We need the swivelling body that carries a small robot's arm. Datum: swivel axis at floor level, y to the rear, z up, x sideways.

- Below: an 8 mm deck, top face at z = 110.
- Shoulder axis: along x at y = -50, z = 345. The arm's barrel there is 152 mm across and 125 mm long, and tilts 80° back and 135° forward.
- At x = +73: reducer flange, 134 mm, twelve M5 on 124 mm, body 112 mm.
- At x = -73: trunnion flange, 134 mm, six M5 on 112 mm, pilot 76 mm. Its stop dog, 12 mm thick and 32 mm high, reaches inward 56 mm behind the axis.
- Shoulder motor: 60 mm square, 132 mm long, flange at x = +73, parallel to the shoulder axis and 135 mm from it. It hangs on a 4 mm plate, 62 x 94 mm, which is held by four M4 on 24 x 76 mm and slides to tension the belt.
- Swivel motor: 60 mm square, upright at y = 72, top at z = 252.5.
- A 17 mm cable bundle rises on the -x side.
- Battery board: upright at x = -74, centred on y = -52, z = 187, four M3 on 42 x 104 mm.

The shoulder drive peaks at 395 N m. Side covers take 25 mm each, and everything must stay within 260 mm of width. Coolant splashes it. 2,000 a year.

The body has to hold two shoulder seats in line and house two motors. I make it a fork over a hollow box, gravity die cast in A356 and heat treated. One sand core forms the gap between the cheeks, a second the motor room.

The cheeks stand 128 mm apart, which leaves 1.5 mm on each side of the barrel. They are about 5 mm thick and grow to 9 mm at the milled seats, where the reducer and trunnion screws need thread. Both pilots are bored H7.

The shoulder motor reaches from x = 73 to -59, so the room is 127 mm wide inside. A 5 mm shelf at z = 259 closes it over the swivel motor. Six M6 holes go through the shelf, four of them for the key to the screws that set the swivel belt; set screws in thread locker plug all six against the coolant.

Each side has an open bay for belt or cables, with a flat rim at x = ±92 for a cover. That makes 184 mm, or 234 mm with covers. Two 6 mm pins at x = ±80 locate the turret on the deck; eight M6 and two M4 hold it.

The part in FreeCAD (millimetres):

```python
"""Turret."""

import math
import FreeCAD as App
import Part
from FreeCAD import Vector

J2_HEIGHT, J2_AHEAD = 345, 50
CENTRE = (0, 0)
J2 = (-J2_AHEAD, J2_HEIGHT)


def polar(r, angle, at=CENTRE):
    return at[0] + r * math.cos(math.radians(angle)), at[1] + r * math.sin(math.radians(angle))


def ring(d, n, at=CENTRE):
    """A bolt circle, which straddles the first axis."""
    return [polar(d / 2, 180 / n + 360 * k / n, at) for k in range(n)]


def grid(u, v, at=CENTRE):
    return [(at[0] + a, at[1] + b) for a, b in ((-u, -v), (u, -v), (u, v), (-u, v))]


def oblong(u0, v0, u1, v1, r):
    """The corner circles of a rounded rectangle."""
    return [(u0 + r, v0 + r, r), (u1 - r, v0 + r, r), (u1 - r, v1 - r, r), (u0 + r, v1 - r, r)]


WALL, STOCK, DRAFT = 5, 1.5, math.tan(math.radians(2))  # castings
LEAD_IN = 0.5
PITCH = {3: 0.5, 4: 0.7, 5: 0.8, 6: 1.0}
CLEAR = {6: 6.6}
UNIT_FLANGE = 10
UNIT_OD, UNIT_PCD, UNIT_N, UNIT_M, UNIT_BODY = 134, 124, 12, 5, 112
SERVO_FRAME, SERVO_PLATE_D, SERVO_SLOTS, SERVO_SCREW = 60, 94, (12, 38), 4
PLUG_HEIGHT = 9
TENSION_TRAVEL = 2
BELT_PITCH = 5


def pitch_radius(teeth):
    return teeth * BELT_PITCH / math.tau


class Stage:
    """A belt stage. The unit's flange seats at `seat`; the motor lies at the angle `toward`."""

    def __init__(self, teeth, servo_teeth, belt_teeth, axis, seat, toward):
        self.axis, self.seat, self.toward = axis, seat, toward
        free = BELT_PITCH * (belt_teeth - (teeth + servo_teeth) / 2)
        self.centres = (free + math.sqrt(free ** 2 - 8 * pitch_radius(teeth - servo_teeth) ** 2)) / 4
        self.motor = polar(self.centres, toward, axis)
        self.plate_screws = self.by_motor(grid(*SERVO_SLOTS))

    def by_motor(self, points):
        return [(*polar(p[1], self.toward + 90, polar(p[0], self.toward, self.motor)), *p[2:]) for p in points]


STAGE_J1 = Stage(42, 28, 64, CENTRE, 92, 90)
STAGE_J2 = Stage(34, 30, 86, J2, 73, -82)
TRUNNION_PILOT, TRUNNION_PCD, TRUNNION_FLANGE = 76, 112, 134
STOP_R, STOP_ANGLE, STOP_D, STOP_RUN = 56, 0, 12, 20  # a dog whose round ends lie STOP_RUN apart
DOG_PLAY = 0.1
ZERO_PIN = 4
ZERO_ANGLE = 165
CLIP_AT, CLIP_TOP = (-14, 268), 83
EARTH_AT, EARTH_TOP = (18, 246), 76
DECK_BOTTOM = STAGE_J1.seat + UNIT_FLANGE
DECK_TOP = DECK_BOTTOM + 8
DECK_SCREWS, SILL_SCREWS, SILL_SEAT, DECK_PINS = grid(78, 76), grid(82, 20, (0, -4)), 122.5, [(-80, 0), (80, 0)]
SEAM_SCREWS, SEAM_LUG, SEAM_LUG_TOP = [(0, -104), (0, 110)], 9, DECK_TOP + 14
TURRET_GAP, TURRET_RIM, TURRET_SHELF = 64, 92, 259
TURRET_SIDE = [(-80, 116, 6), (84, 116, 6), (42, 195, 50), -110, (*J2, 76), (-170, 235, -80)]
TURRET_MIDDLE = [(-106, 113, 6), (110, 113, 6), (92, 252, 24), -80, (*J2, 78), (-193, 255, -80)]
TURRET_SCOOP = [(-138, 165, 15), (-50, 179, -65), (-8, TURRET_SHELF - 100, -100), (125, TURRET_SHELF + 15, 15), (125, 425, 15), (-138, 425, 15)]
TURRET_ROOM_SIDE = [(-86, 95, 8), (90, 95, 8), (69, 220, 31), (-8, TURRET_SHELF - 100, 95), (-62, 203, 33)]
TURRET_ROOM_MIDDLE = [(-99, 95, 8), (103, 95, 8), (96, TURRET_SHELF - 20, 15), (-8, TURRET_SHELF - 100, 95), (-50, 182, 57)]
TURRET_SILL, TURRET_WINDOW = 128, oblong(-66, 140, 56, 232, 20)
TURRET_TOOLING = [(-58, 148), (46, 148), (46, 218)]  # tooling holes
SHELF_HOLES = STAGE_J1.plate_screws + [(-38, -10), (38, -10)]
BOARD_AT = (-52, 187)
BOARD_SEAT = 74
BOARD_PITCH = (21, 52)
COVER_SCREWS = [(0, 0.5), (0, 1.7), (1, 0.5), (2, 0.7), (4, 0.02), (4, 0.46), (4, 0.9), (5, 1.1)]
SCREW_INSET = 5
UP = {"+X": Vector(1, 0, 0), "-X": Vector(-1, 0, 0), "+Z": Vector(0, 0, 1), "-Z": Vector(0, 0, -1)}
SIDES = ("+X", "-X")


def spot(up, at, h):
    """The point h along `up`; `at` holds its two other coordinates, in the order x, y, z."""
    u, v = at[:2]
    along = h if up[0] == "+" else -h
    return Vector(along, u, v) if up[1] == "X" else Vector(u, v, along)


def facing(up, at, h, angle=0):
    """A placement with z along `up` and x at the angle given."""
    x, z = spot(up, polar(1, angle), 0), UP[up]
    return App.Placement(spot(up, at, h), App.Rotation(x, z.cross(x), z, "ZXY"))


def bridge(a, r, b):
    """The circle of radius r that all but touches the circles a and b."""
    to_a, to_b, span = abs(r - a[2]) + 0.1, abs(r - b[2]) + 0.1, math.dist(a[:2], b[:2])
    swing = math.copysign(math.acos((to_a ** 2 + span ** 2 - to_b ** 2) / (2 * to_a * span)), r)
    return (*polar(to_a, math.degrees(math.atan2(b[1] - a[1], b[0] - a[0]) + swing), a), r)


def arcs(items, inset=0.0, least=1.5):
    """The arcs (centre, radius, start, sweep) of an outline that runs round circles like a belt."""
    circles = [c if isinstance(c, tuple) else bridge(a, c, b) for a, c, b in zip(items[-1:] + items, items, items[1:] + items)]
    normals = [math.degrees(math.atan2(b[1] - a[1], b[0] - a[0]) - math.acos((a[2] - b[2]) / math.dist(a[:2], b[:2])))
               for a, b in zip(circles, circles[1:] + circles[:1])]
    found = []
    for (u, v, r), start, end in zip(circles, normals[-1:] + normals, normals):
        sweep = (end - start) % 360 if r > 0 else -((start - end) % 360)
        short = max(min(least, r) - r + inset, 0) if r > 0 else 0
        centre = polar(-short / math.cos(math.radians(sweep / 2)), start + sweep / 2, (u, v))
        found.append((centre, r - inset + short, start, sweep))
    return found


def outline(up, circles, h, inset=0.0):
    bends = [[spot(up, polar(r, start + sweep * f, centre), h) for f in (0, 0.5, 1)] for centre, r, start, sweep in arcs(circles, inset)]
    edges = []
    for a, b in zip(bends, bends[1:] + bends[:1]):
        edges += [Part.Arc(*a).toShape(), Part.makeLine(a[2], b[0])]
    return Part.Wire(edges)


def slab(up, circles, low, high, edge=0.0):
    """An outline extruded along `up`, with rounded edges if asked."""
    solid = Part.Face(outline(up, circles, low)).extrude(UP[up] * (high - low))
    if not edge:
        return solid
    ends = sorted(solid.Faces, key=lambda f: f.CenterOfMass.dot(UP[up]))
    return solid.makeFillet(edge, ends[0].Edges + ends[-1].Edges)


def drafted(up, circles, root, tip, inset=0.0):
    """An outline at `tip` that grows by the draft toward `root`."""
    return Part.makeLoft([outline(up, circles, root, inset - DRAFT * abs(tip - root)), outline(up, circles, tip, inset)], True, True)


def eased(up, solid, radius=2):
    """A pocket's shape with the edges of its floor rounded."""
    floor = min(solid.Faces, key=lambda f: f.CenterOfMass.dot(UP[up]))
    return solid.makeFillet(radius, floor.Edges)


def crowned(side, middle, half):
    """A body from x = -half to half whose outline swells from `side` at both ends to `middle`."""
    return Part.makeLoft([outline("+X", side, -half), outline("+X", middle, 0), outline("+X", side, half)], True, False, False, 8)


def spun(profile, place):
    """A closed (r, z) profile revolved about z."""
    points = [Vector(r, 0, z) for r, z in profile]
    solid = Part.Face(Part.makePolygon(points + points[:1])).revolve(Vector(0, 0, 0), Vector(0, 0, 1), 360)
    solid.Placement = place
    return solid


def boss(up, at, d, root, tip, seam=0):
    """A round boss, d across at its tip, with draft; its seam lies at the angle given."""
    return spun([(0, root), (d / 2 + DRAFT * abs(tip - root), root), (d / 2, tip), (0, tip)], facing(up, at, 0, seam))


def skim(up, floor, low, high, stock=4):
    """A flat face, between the corners low and high."""
    a, b = spot(up, low, floor), spot(up, high, floor + stock)
    return [Part.makeBox(abs(b.x - a.x), abs(b.y - a.y), abs(b.z - a.z), Vector(min(a.x, b.x), min(a.y, b.y), min(a.z, b.z)))]


def bore(up, at, d, top, floor, fit=False):
    """A round recess; a fit is H7 and has a lead-in."""
    r = d / 2
    mouth = [(r, top - LEAD_IN), (r + LEAD_IN, top)] if fit else [(r, top)]
    return [spun([(0, floor), (r, floor), *mouth, (0, top)], facing(up, at, 0))]


def slot(up, ends, width, top, floor):
    """A straight slot with round ends."""
    return [slab(up, [(*at, width / 2) for at in ends], floor, top)]


def drilled(up, points, steps):
    """Holes of (r, h) steps from the mouth down, ending in a 140 degree drill point."""
    r, h = steps[-1]
    profile = [(0, steps[0][1]), *steps, (0, h - r * math.tan(math.radians(20)))]
    return [spun(profile, facing(up, at, 0)) for at in points]


def drill(up, points, d, top, depth):
    return drilled(up, points, [(d / 2, top), (d / 2, top - depth)])


def stepped(up, points, d, top, depth, core, core_depth):
    end = top - depth
    return drilled(up, points, [(d / 2, top), (d / 2, end), (core / 2, end), (core / 2, top - core_depth)])


def tap(up, points, d, top, depth):
    return stepped(up, points, d, top, depth, round(d - PITCH[d], 1), depth + 2 * PITCH[d])


def ream(up, points, d, top, depth):
    return stepped(up, points, d, top, depth, round(d - 0.2, 1), depth + 1)


def unit_seat(up, stage, rim, gap):
    """A fork's cheek takes the reducer's flange and centres its body."""
    return [bore(up, stage.axis, UNIT_OD + 2, rim, stage.seat),
            bore(up, stage.axis, UNIT_BODY, stage.seat, gap - 1, True),
            tap(up, ring(UNIT_PCD, UNIT_N, stage.axis), UNIT_M, stage.seat, stage.seat - gap + 2)]


def motor_seat(up, stage):
    return [bore(up, stage.motor, SERVO_PLATE_D + 2 * TENSION_TRAVEL + 1, stage.seat + STOCK + 1, stage.seat),
            tap(up, stage.plate_screws, SERVO_SCREW, stage.seat, 3 * SERVO_SCREW)]


def trunnion_seat(up, stage, gap):
    """The stop dog reaches through a close slot, and so clocks the trunnion."""
    through = stage.seat - gap + 2
    dog = polar(STOP_R - 0.4, STOP_ANGLE, stage.axis)
    ends = [polar(side * STOP_RUN / 2, STOP_ANGLE + 90, dog) for side in (-1, 1)]
    return [bore(up, stage.axis, TRUNNION_FLANGE + 1, stage.seat + 20, stage.seat),
            bore(up, stage.axis, TRUNNION_PILOT, stage.seat, gap - 1, True),
            slot(up, ends, STOP_D + DOG_PLAY, stage.seat, gap - 1),
            tap(up, ring(TRUNNION_PCD, 6, stage.axis), 5, stage.seat, through),
            ream(up, [polar(STOP_R, ZERO_ANGLE, stage.axis)], ZERO_PIN, stage.seat, through)]


def post_seat(up, at, top, d):
    return [bore(up, at, 16, top + STOCK + 1, top), tap(up, [at], d, top, d + 3)]


def post_boss(up, at, top, root):
    return boss(up, at, 12, root, top + STOCK)


def cover_screws():
    """Place and outward direction of each screw round a cover's rim."""
    bends, found = arcs(TURRET_SIDE, SCREW_INSET), []
    for k, part in COVER_SCREWS:
        (centre, r, start, sweep), (next_centre, next_r, *_) = bends[k], bends[(k + 1) % len(bends)]
        angle = start + sweep * min(part, 1)
        at = polar(r, angle, centre)
        found.append((polar(max(part - 1, 0) * math.dist(at, polar(next_r, angle, next_centre)), angle + 90, at), angle))
    return found


def cover_seat(up):
    box = outline("+Z", TURRET_SIDE, 0, -2).BoundBox
    return [skim(up, TURRET_RIM, (round(box.XMin), round(box.YMin)), (round(box.XMax), round(box.YMax))),
            tap(up, [at for at, _ in cover_screws()], 3, TURRET_RIM, 8)]


def side_pocket(up, floor, pads):
    """The bay under a side cover, less its screw bosses and pads."""
    bosses = [boss(up, polar(-0.1, angle, at), 8, floor - 1, TURRET_RIM + STOCK + 2, angle) for at, angle in cover_screws()]
    pocket = eased(up, drafted(up, TURRET_SIDE, TURRET_RIM + STOCK + 1, floor, WALL + 0.8)).cut(bosses)
    for pad in pads:
        pocket = pocket.cut(pad)
    return pocket


def motor_window(stage, up, low, high):
    """Lets a motor with its plugs and leads through a wall, with travel to tension the belt."""
    half = SERVO_FRAME / 2
    frame = slab(up, stage.by_motor(oblong(-half - 3, -half - 1.5, half + 3, half + 1.5, 5)), low, high)
    return frame.fuse(slab(up, stage.by_motor(oblong(0, -18, half + PLUG_HEIGHT + 3, 18, 4)), low, high))


BOARD_POSTS = grid(*BOARD_PITCH, BOARD_AT)


def sill_seats(up):
    return [slot(up, [(y - 6, SILL_SEAT + 7), (y + 6, SILL_SEAT + 7)], 14, TURRET_RIM, x - 6) for x, y in SILL_SCREWS if x > 0]


def turret_features():
    return [
        *cover_seat("+X"), *sill_seats("+X"), *unit_seat("+X", STAGE_J2, TURRET_RIM, TURRET_GAP), *motor_seat("+X", STAGE_J2),
        *cover_seat("-X"), *sill_seats("-X"), *trunnion_seat("-X", STAGE_J2, TURRET_GAP),
        *post_seat("-X", CLIP_AT, CLIP_TOP, 5), *post_seat("-X", EARTH_AT, EARTH_TOP, 4),
        *[bore("-X", at, 9, BOARD_SEAT + STOCK + 1, BOARD_SEAT) for at in BOARD_POSTS], tap("-X", BOARD_POSTS, 3, BOARD_SEAT, 6),
        skim("-Z", -DECK_TOP, (-94, -112), (94, 118)), tap("-Z", DECK_SCREWS, 6, -DECK_TOP, 11), ream("-Z", DECK_PINS, 6, -DECK_TOP, 9),
        drill("-Z", SILL_SCREWS, CLEAR[6], -DECK_TOP, SILL_SEAT - DECK_TOP + 1), tap("-Z", SEAM_SCREWS, 4, -DECK_TOP, 10),
        tap("+Z", SHELF_HOLES, 6, TURRET_SHELF, 10),
        drill("+X", TURRET_TOOLING, 5.5, TURRET_GAP + WALL, 8),
    ]


def turret_outside():
    floor, pad = TURRET_GAP + WALL, STAGE_J2.seat + STOCK
    stocked = [(y, z - STOCK, r) for y, z, r in TURRET_SIDE[:2]] + TURRET_SIDE[2:]
    pads = {"+X": [boss("+X", J2, 150, floor - 1, pad), boss("+X", STAGE_J2.motor, SERVO_PLATE_D, floor - 1, pad)],
            "-X": [boss("-X", J2, TRUNNION_FLANGE, floor - 1, pad),
                   post_boss("-X", CLIP_AT, CLIP_TOP, floor - 1), post_boss("-X", EARTH_AT, EARTH_TOP, floor - 1),
                   *[boss("-X", at, 7, floor - 1, BOARD_SEAT + STOCK) for at in BOARD_POSTS]]}
    body = crowned(stocked, TURRET_MIDDLE, TURRET_RIM + STOCK)
    for up in SIDES:
        sill = drafted(up, oblong(-100, 90, 100, TURRET_SILL, 5), floor - 1, TURRET_RIM + 5)
        body = body.cut(side_pocket(up, floor, [sill, *pads[up]]))
    return body


def turret_cores():
    scoop = slab("+X", TURRET_SCOOP, -TURRET_GAP, TURRET_GAP, 7)
    room = crowned(TURRET_ROOM_SIDE, TURRET_ROOM_MIDDLE, TURRET_GAP - 0.5)
    room = room.fuse(motor_window(STAGE_J2, "+X", 50, TURRET_RIM - 8))
    room = room.fuse(slab("-X", TURRET_WINDOW, 50, TURRET_RIM - 8))
    for x, y in SEAM_SCREWS:
        room = room.cut(slab("+Z", [(x, y + out, SEAM_LUG / 2) for out in (0, math.copysign(WALL, y))], DECK_TOP - 2 * STOCK, SEAM_LUG_TOP))
    return [scoop, room]


turret = turret_outside()
for core in turret_cores():
    turret = turret.cut(core)
for feature in turret_features():
    turret = turret.cut(feature)

result = turret.removeSplitter()
Part.show(result)
```
